- Friction pad for the brake of a cover-tape roll. One pad sits at each end of the roll's sleeve and rubs on its end face.
- It stays with a still face: a collar 32 mm across at one end, a larger brake disc at the other.
- A 12 mm spindle runs through the middle. The sleeve turns on it in two sintered bronze bushes, 16 mm across and flush with the sleeve's end faces.
- The gap left for it between sleeve and still face is 3 mm.
- A spring presses the stack with 9 to 31 N, as the operator sets it.
- The two pads together should give a drag between about 0.07 and 0.2 N·m, smooth and without stick-slip, at a few turns a minute.
- It runs dry. 300 a year.

Smooth drag at low speed, with no oil near the tape, is what felt does well. Each pad is a flat ring cut by laser from 3 mm felt, the thickness of the gap, and glued to its still face; 300 a year don't pay for a punch.

The outside is 32 mm, the full width of the collar. The bore is 18 mm, so the pad clears the bushes by 1 mm all round. A bore of 12.5 mm would be enough to clear the spindle, but the pad would then rub on the ends of the bushes, from 12.5 to 16 mm across. Such bushes come soaked in oil; the felt would draw it out, and no longer run dry. The pad is centred by its outside as it is glued, to within 0.5 mm: flush with the collar's edge, and with an even rim left on the brake disc.

The mean radius is (32 + 18)/4 = 12.5 mm. With a friction of about 0.3, two pads give 2 × 0.3 × 9 × 0.0125 = 0.07 N·m at the lightest setting and 0.23 N·m at the strongest, which covers the range asked for, but only while the felt is dry. On 550 mm² the highest pressure is 31/550 = 0.06 MPa, gentle enough for slow wear.

The part in build123d (millimetres):

```python
"""Cover felt."""

from build123d import *

FELT_T = 3


def outline(points, plane=Plane.XY):
    """A sketch through the corners; a third number rounds that corner."""
    corners = [p[:2] for p in points]
    turn = sum(a[0] * b[1] - b[0] * a[1] for a, b in zip(corners, corners[1:] + corners[:1]))
    with BuildSketch(plane) as sketch:
        Polygon(*(corners if turn > 0 else corners[::-1]), align=None)
        for x, y, radius in (p for p in points if len(p) == 3):
            fillet(sketch.vertices().sort_by_distance((x, y, 0))[0], radius)
    return sketch.sketch


def stepped(start, *steps, bore=0, ends=(0.5, 0.5)):
    """Half section of a turned piece: from z = start, each step is a diameter and the z where it ends. ends: the chamfer at either end, 0 for none."""
    points, z = [], start
    for d, end in steps:
        points += [(d / 2, z), (d / 2, end)]
        z = end
    (r0, _), (r1, _), (c0, c1) = points[0], points[-1], ends
    first = [(r0 - c0, start), (r0, start + c0)] if c0 else points[:1]
    last = [(r1, z - c1), (r1 - c1, z)] if c1 else points[-1:]
    return outline([(bore / 2, start), *first, *points[1:-1], *last, (bore / 2, z)], Plane.XZ)


outer = 32
bore = 18  # clears the 16 mm bushes, whose oil the felt would soak up
length = FELT_T
edge = 0

with BuildPart() as part:
    revolve(stepped(0, (outer, length), bore=bore, ends=(edge, edge)), Axis.Z)

result = part.part
```
